The adjustable nose of a hand clamp is a screw with a rubber tip moulded on its front end. The user turns it by the tip to set the reach.

Datum: the back face of the rubber.
- Rubber, forwards: 7 mm across at 0, 9.8 mm at 1.7 mm, 6.6 mm at its front, 7.6 mm. Steel inside it must be covered by at least 0.7 mm all round and 2 mm in front.
- Behind: a 2 mm lock nut, then a plunger tapped M4 x 0.7 with 12 mm of full thread.
- At least 6 mm of adjustment, with one thread diameter still engaged.
- 450 N of thrust.
- The rubber must neither turn nor pull off.

Cheap, for oily workshops, 200,000 a year.

The length is a sum: 1.2 mm inside the rubber, 0.7 mm for one turn of the nut, 2 mm of nut, 7 mm of adjustment and 4.1 mm still in the plunger make 15 mm of M4.

The head is there for the rubber, not for a spanner. A hexagon 6 mm across flats keys the tip against turning, and its underside holds the 1.2 mm of rubber behind it. It is 3.8 mm high, which leaves 2.6 mm of rubber in front. The cone narrows forwards, so the head is crowned at 45° down to 5 mm across; the rubber stays about 0.8 mm thick over the corners.

At 450 N the M4 core, about 7.7 mm², sees some 58 MPa, so soft C10C will do. Cold heading forms the head and rolling forms the thread, both without chips. A 0.3 mm chamfer starts the thread, and zinc protects it.

The part in build123d (millimetres):

```python
"""Spindle. z = 0 is the underside of the head."""

from build123d import *

CHAMFER = 0.3
THREAD = 4.0
SPINDLE_L = 15.0
SPINDLE_AF = 6.0
SPINDLE_HEAD = 3.8
CROWN_D = 5.0
LOW = (Align.CENTER, Align.CENTER, Align.MIN)

with BuildPart() as spindle:
    with Locations((0, 0, -SPINDLE_L)):
        Cylinder(THREAD / 2, SPINDLE_L, align=LOW)
    chamfer(spindle.edges().sort_by(Axis.Z)[0], CHAMFER)
    with BuildSketch():
        RegularPolygon(SPINDLE_AF / 2, 6, major_radius=False)
    extrude(amount=SPINDLE_HEAD)
    with BuildSketch(Plane.XZ):
        Polygon((CROWN_D / 2, SPINDLE_HEAD), (CROWN_D / 2 + SPINDLE_HEAD, 0), (CROWN_D / 2 + SPINDLE_HEAD, SPINDLE_HEAD), align=None)
    revolve(axis=Axis.Z, mode=Mode.SUBTRACT)

result = spindle.part
```
